Cables pass through the hollow reducer of a robot's elbow. A tube must keep them away from the grease and from a fast gear round it.

Lengths count from the reducer's output face, inward.

1. The tube is fixed in the output carrier and turns with it. The carrier's bore is 41 mm from 3 mm inward, with a recess of 48.4 mm, 3 mm deep, at its mouth.
2. Further in, a gear with a 42 mm bore spins round the tube without touching it.
3. A 40 x 52 x 7 lip seal stands in the housing from 86 to 93 mm. The tube is pushed through it from the output side.
4. Rubber bushes for a 34 mm bore go 10 mm into each end.
5. The joint turns at up to 200°/s, and grease stands outside the tube.
6. 300 a year.

The tube is a liner and a seal track in one. The bushes set its bore at 34 mm and the seal its outside at 40, which leaves a 3 mm wall and 1 mm of air to the spinning gear.

The lip always runs on the same ring, so the surface must resist wear. C45 tube is turned, induction-hardened and ground. Aluminium or plain mild steel would groove there.

At the output end a flange 48 mm across and 3 mm thick fills the recess and stops the tube. Behind it a seat of 41.08 mm presses into the carrier. It ends at 12 mm, so the longer, smaller part slides in freely and its ground surface isn't scraped.

The tube is 97 mm long. Full diameter lasts to 93 mm, the seal's far side; the last 4 mm taper to 36.2 mm, so that the lip is spread and not cut. Both mouths are bevelled inside for bushes and wires.

CAD program (build123d, mm):

```python
"""Elbow cable tube."""

import math
from collections import namedtuple
from build123d import *

ADD = Mode.ADD
CUT = Mode.SUBTRACT
HEAVY_PRESS = 0.08
PITCH = {3: 0.5, 4: 0.7, 5: 0.8, 6: 1, 8: 1.25, 10: 1.5, 12: 1.75, 16: 2}
TAP_DRILL = {3: 2.5, 4: 3.3, 5: 4.2, 6: 5, 8: 6.8, 10: 8.5, 12: 10.2}
CLEARANCE = {3: 3.4, 4: 4.5, 5: 5.5, 6: 6.6, 8: 9, 10: 11, 12: 13.5, 16: 18}
DRILL_POINT = 140
Ring = namedtuple("Ring", "bore outside width")
Cycloid = namedtuple("Cycloid", "flange body output length flange_from seat case_pcd out_pcd out_count screw tube bearing seal output_seal ratio")
RV27 = Cycloid(182, 146, 120, 58, 14, 36, 165, 96, 8, 8, 40, Ring(50, 65, 7), Ring(40, 52, 7), Ring(120, 135, 7), 36.57)


def facing(at, out):
    return Plane(origin=at, z_dir=out)


def turned(profile, frame=Plane.XY, mode=ADD):
    """Revolves (radius, height) corners about the frame's z; a third number rounds that corner."""
    with BuildSketch(Plane(frame.origin, frame.x_dir, -frame.y_dir)) as half:
        with BuildLine():
            Polyline([p[:2] for p in profile], close=True)
        make_face()
        for p in profile:
            if len(p) > 2:
                fillet(half.vertices().sort_by_distance(p[:2])[0], p[2])
    revolve(half.sketch, Axis(frame.origin, frame.z_dir), mode=mode)


def pitch_of(holes):
    return holes.fine or PITCH.get(holes.size, 0)


def drill_depth(holes):
    """How deep the drill's full diameter goes."""
    return holes.depth + {"tap": 3 * pitch_of(holes), "ream": 1}.get(holes.kind, 0)


def drill_size(holes):
    if holes.kind.startswith("tap"):
        return holes.size - holes.fine if holes.fine else TAP_DRILL[holes.size]
    return CLEARANCE[holes.size] if holes.kind == "clear" else round(holes.size - 0.2 * holes.kind.startswith("ream"), 1)


def drill(*groups):
    for holes in groups:
        core, deep = drill_size(holes) / 2, drill_depth(holes)
        radius = core if holes.kind == "clear" else holes.size / 2
        profile = [(0, 0), (radius, 0), (radius, -holes.depth)]
        if holes.sink:
            profile[1:2] = [(holes.sink[0] / 2, 0), (holes.sink[0] / 2, -holes.sink[1]), (radius, -holes.sink[1])]
        if deep > holes.depth:
            profile += [(core, -holes.depth), (core, -deep), (0, -deep - core / math.tan(math.radians(DRILL_POINT / 2)))]
        else:
            profile.append((0, -deep))
        with BuildPart(mode=Mode.PRIVATE) as hole:
            turned(profile)
        with Locations(*[facing(spot, holes.out) for spot in holes.spots]):
            add(hole.part, mode=CUT)


def turning(profile, *holes):
    with BuildPart() as piece:
        turned(profile)
        drill(*holes)
    return piece.part


TUBE_FLANGE = 3
TUBE_SEAT = 12
SEAL_LEAD = (1.9, 4)


def tube_profile(diameter, wall, length, step=1, oversize=HEAVY_PRESS):
    """A cable tube: flange, seat (larger by that step), seal track with its lead-in, and a mouth that spares the wires."""
    r, inside, seat, flange = diameter / 2, diameter / 2 - wall, (diameter + step + oversize) / 2, (diameter + step + 7) / 2
    return [(inside + 1.5, 0), (flange, 0), (flange, TUBE_FLANGE), (seat, TUBE_FLANGE), (seat, TUBE_SEAT - 1), (r, TUBE_SEAT),
            (r, length - SEAL_LEAD[1]), (r - SEAL_LEAD[0], length), (inside + 0.5, length), (inside, length - 0.5), (inside, 1.5)]


ELBOW_TUBE_PROFILE = tube_profile(RV27.tube, 3, RV27.length + 39)

result = turning(ELBOW_TUBE_PROFILE)
```
